A servo motor drives an indexing table through a toothed belt, and this case carries the motor and encloses the belt; it sits on the table's end cover, which has four M8 threads on a 136 circle round the input shaft; the motor's axis is 211 mm in front of that shaft at the same height and must shift ±4 mm to tension the belt. The motor has a spigot of 80 x 3 mm and four plain holes for M6 on a 100 circle, its screws end in a sliding tapped plate 92 x 86 x 6 mm inside the case, and its peak of 12 Nm pulls the belt with 377 N. Two M4 screws hold that plate to the case while the motor is off, and are eased for tensioning. Measured out from the end cover's face, the pulleys reach 50 mm, the belt is 111 mm across at the driven end, and a 32 mm pulley hub starts at 5 mm; a flat sheet closes the outer side; indoors, 200 a year.

What fixes this part is a flat motor face that still lets the motor slide. An open box with drafted walls comes out of a sand mould without a core, and A356 keeps it light. Only the back, the rim, the seats and the holes are machined.

The motor's spigot runs in a recess 80 mm wide and 8 mm longer than that, so the motor can move along the belt but not across it. The recess is 4.5 mm deep, so the 3 mm spigot never touches bottom. Four slots, 6.6 mm wide with 8 mm of travel, pass the screws.  The plate's seat is 87 mm wide for an 86 mm plate, which stops it turning, and 101 mm long, so it follows the motor. Of the three 4 mm holes on the motor's 100 circle, the lower two are tapped M4 for the screws that hold the plate; the top one takes nothing and can be left out.

The rim stands 51 mm out, 1 mm past the pulleys. A 40 mm hole clears the driven hub by 4 mm all round. Six posts inside the wall take the sheet's M4 screws.

The model, in build123d:

```python
"""Belt case, drawn from the table's origin: the end cover's face is at z = -224 and outward is -z.
x runs to the rear and y up; the input shaft is at x = -39.8, y = 82 and the motor's axis at x = -251, y = 82."""

import math
from collections import namedtuple
from build123d import *

Gear = namedtuple("Gear", "module teeth backlash", defaults=(0.04,))  # the table's gears; here their sizes only place the input shaft


def polar(d, *angles, at=(0, 0)):
    return [(at[0] + d / 2 * math.cos(math.radians(a)), at[1] + d / 2 * math.sin(math.radians(a))) for a in angles]


def pitch_d(gear):
    return gear.module * gear.teeth


CORNERS = (45, 135, 225, 315)
DRAFT, STOCK = 1, 3  # castings
EDGE_BREAK = 0.5
PITCH = {4: 0.7, 5: 0.8, 6: 1, 8: 1.25, 10: 1.5}
INPUT_PINION, LAY_GEAR, LAY_PINION, CAM_GEAR = Gear(1.5, 24), Gear(1.5, 56), Gear(2, 24), Gear(2, 57)
CAM_Y, CAM_Z, INPUT_Z, MOTOR_Y = 101, 75, 82, -251
FIRST_CENTRES = (pitch_d(INPUT_PINION) + pitch_d(LAY_GEAR)) / 2
SECOND_CENTRES = (pitch_d(LAY_PINION) + pitch_d(CAM_GEAR)) / 2
TRAIN_SLOPE = math.degrees(math.asin((CAM_Z - INPUT_Z) / (FIRST_CENTRES + SECOND_CENTRES)))
CAM_AXIS = (CAM_Y, CAM_Z)
[LAY_AXIS] = polar(2 * SECOND_CENTRES, 180 + TRAIN_SLOPE, at=CAM_AXIS)
[INPUT_AXIS] = polar(2 * FIRST_CENTRES, 180 + TRAIN_SLOPE, at=LAY_AXIS)
MOTOR_AXIS = (MOTOR_Y, INPUT_Z)
DECK = 160
GEAR_FACE = -202
M8_CLEAR = 9
M8_SINK = 14.5
M8_SINK_DEPTH = 8.5
M6_CLEAR = 6.6
SMALL_TAP_DEPTH = 10
COVER_T = 22
COVER_FACE = GEAR_FACE - COVER_T
CASE_BACK = -226
CASE_FLOOR = -236.5
CASE_RIM = -275
CASE_WALL = 8
CASE_CORNER = 4
CASE_HALF = [(-310, 52), (-302, 60), (-134, 60), (-111, 78), (30, 78), (53, 60)]
CASE_OUTLINE = [(y, INPUT_Z - h) for y, h in CASE_HALF] + [(y, INPUT_Z + h) for y, h in reversed(CASE_HALF)]
LID_SCREWS = [(y, INPUT_Z + side * h) for y, h in ((-300, 50), (-106, 69), (28, 69)) for side in (-1, 1)]
CASE_SCREWS, CASE_SEAT, CASE_HOLE = polar(136, *CORNERS, at=INPUT_AXIS), -232, 40
CASE_STEPS = [(CASE_HALF[0][0], -104, CASE_BACK), (-171, -150, CASE_BACK - 3.5)]  # motor face and relief: from, to, floor
MOTOR_SPIGOT = 80
MOTOR_RECESS = 4.5
MOTOR_OPENING = 61
MOTOR_SLOT = M6_CLEAR
MOTOR_CIRCLE = 100
TAKE_UP = 8
MOTOR_SCREWS, SMALL_HOLES = polar(MOTOR_CIRCLE, *CORNERS, at=MOTOR_AXIS), polar(MOTOR_CIRCLE, 90, 210, 330, at=MOTOR_AXIS)
NUT_SEAT = (101, 87, 8.5)
NUT_SEAT_X = -235
UP, DOWN = (Align.CENTER, Align.CENTER, Align.MIN), (Align.CENTER, Align.CENTER, Align.MAX)


def revolved(*points):
    with BuildPart() as body:
        with BuildSketch(Plane.XZ):
            Polygon(*points, align=None)
        revolve(axis=Axis.Z)
    return body.part


def blind_holes(plane, places, d, depth, tapped=True):
    """Tapped or reamed holes, with the drill's run-out and point under them."""
    r, end = ((d - PITCH[d]) / 2, depth + 3 * PITCH[d]) if tapped else (d / 2 - 0.1, depth + 1.5)
    hole = revolved((0, 0), (d / 2, 0), (d / 2, -depth), (r, -depth), (r, -end), (0, -end - 0.6 * r))
    with Locations(*[plane.location * Pos(*at) for at in places]):
        add(hole, mode=Mode.SUBTRACT)


def bores(plane, places, d, depth):
    with Locations(*[plane.location * Pos(*at) for at in places]):
        Cylinder(d / 2, depth, align=DOWN, mode=Mode.SUBTRACT)


def break_outlines(*faces):
    chamfer([edge for face in faces for edge in face.outer_wire().edges()], EDGE_BREAK)


def case_casting():
    """The belt case as cast, with stock on its rim and back."""
    with BuildPart() as room:
        with BuildSketch(Plane.XY.offset(CASE_FLOOR)) as floor:
            Polygon(*CASE_OUTLINE, align=None)
            offset(amount=-CASE_WALL, kind=Kind.INTERSECTION)
            with Locations(*LID_SCREWS):
                Circle(7, mode=Mode.SUBTRACT)
            fillet(floor.vertices(), 4)
        extrude(amount=CASE_RIM - STOCK - CASE_FLOOR)
        draft(room.faces().filter_by(Axis.Z, reverse=True), Plane.XY.offset(CASE_FLOOR), 1.5 * DRAFT)
        fillet(room.edges().group_by(Axis.Z)[-1], 3)
    with BuildPart() as case:
        with BuildSketch(Plane.XY.offset(COVER_FACE + STOCK)) as back:
            Polygon(*CASE_OUTLINE, align=None)
            fillet(back.vertices(), CASE_CORNER)
        extrude(amount=CASE_RIM - COVER_FACE - 2 * STOCK)
        draft(case.faces().filter_by(Axis.Z, reverse=True), Plane.XY.offset(COVER_FACE + STOCK), -DRAFT)
        add(room.part, mode=Mode.SUBTRACT)
    return case.part


back, pad = Plane.XY.offset(CASE_BACK), Plane.XY.offset(COVER_FACE)
with BuildPart() as case:
    add(case_casting())
    split(bisect_by=Plane.XY.offset(CASE_RIM))
    split(bisect_by=pad, keep=Keep.BOTTOM)
    for start, end, floor in CASE_STEPS:
        with Locations(((start + end) / 2, INPUT_Z, floor)):
            Box(end - start, DECK, COVER_FACE - floor, align=UP, mode=Mode.SUBTRACT)
    with BuildSketch(back):
        with Locations(MOTOR_AXIS):
            SlotCenterToCenter(TAKE_UP, MOTOR_SPIGOT)
    extrude(amount=-MOTOR_RECESS, mode=Mode.SUBTRACT)
    with BuildSketch(back):
        with Locations(*MOTOR_SCREWS):
            SlotCenterToCenter(TAKE_UP, MOTOR_SLOT)
        with Locations(MOTOR_AXIS):
            Circle(MOTOR_OPENING / 2)
    extrude(amount=CASE_FLOOR - CASE_BACK, mode=Mode.SUBTRACT)
    with BuildSketch(Plane.XY.offset(NUT_SEAT_X)):
        with Locations(MOTOR_AXIS):
            RectangleRounded(*NUT_SEAT)
    extrude(amount=CASE_RIM - NUT_SEAT_X, mode=Mode.SUBTRACT)
    for places, d in (([INPUT_AXIS], CASE_HOLE), (CASE_SCREWS, M8_CLEAR), (SMALL_HOLES, 4)):
        bores(pad, places, d, COVER_FACE - CASE_FLOOR + 3)
    bores(Plane.XY.offset(CASE_SEAT), CASE_SCREWS, M8_SINK, M8_SINK_DEPTH)
    blind_holes(Plane((0, 0, CASE_RIM), x_dir=(0, 1, 0), z_dir=(0, 0, -1)), [(z, y) for y, z in LID_SCREWS], 4, SMALL_TAP_DEPTH)
    motor_side = case.faces().filter_by(Plane.XY).filter_by(lambda face: face.center().Z > CASE_SEAT + 1)
    chamfer([edge for edge in motor_side.edges() if not edge.is_interior], EDGE_BREAK)
    break_outlines(case.faces().sort_by(Axis.Z)[0])

result = case.part
```
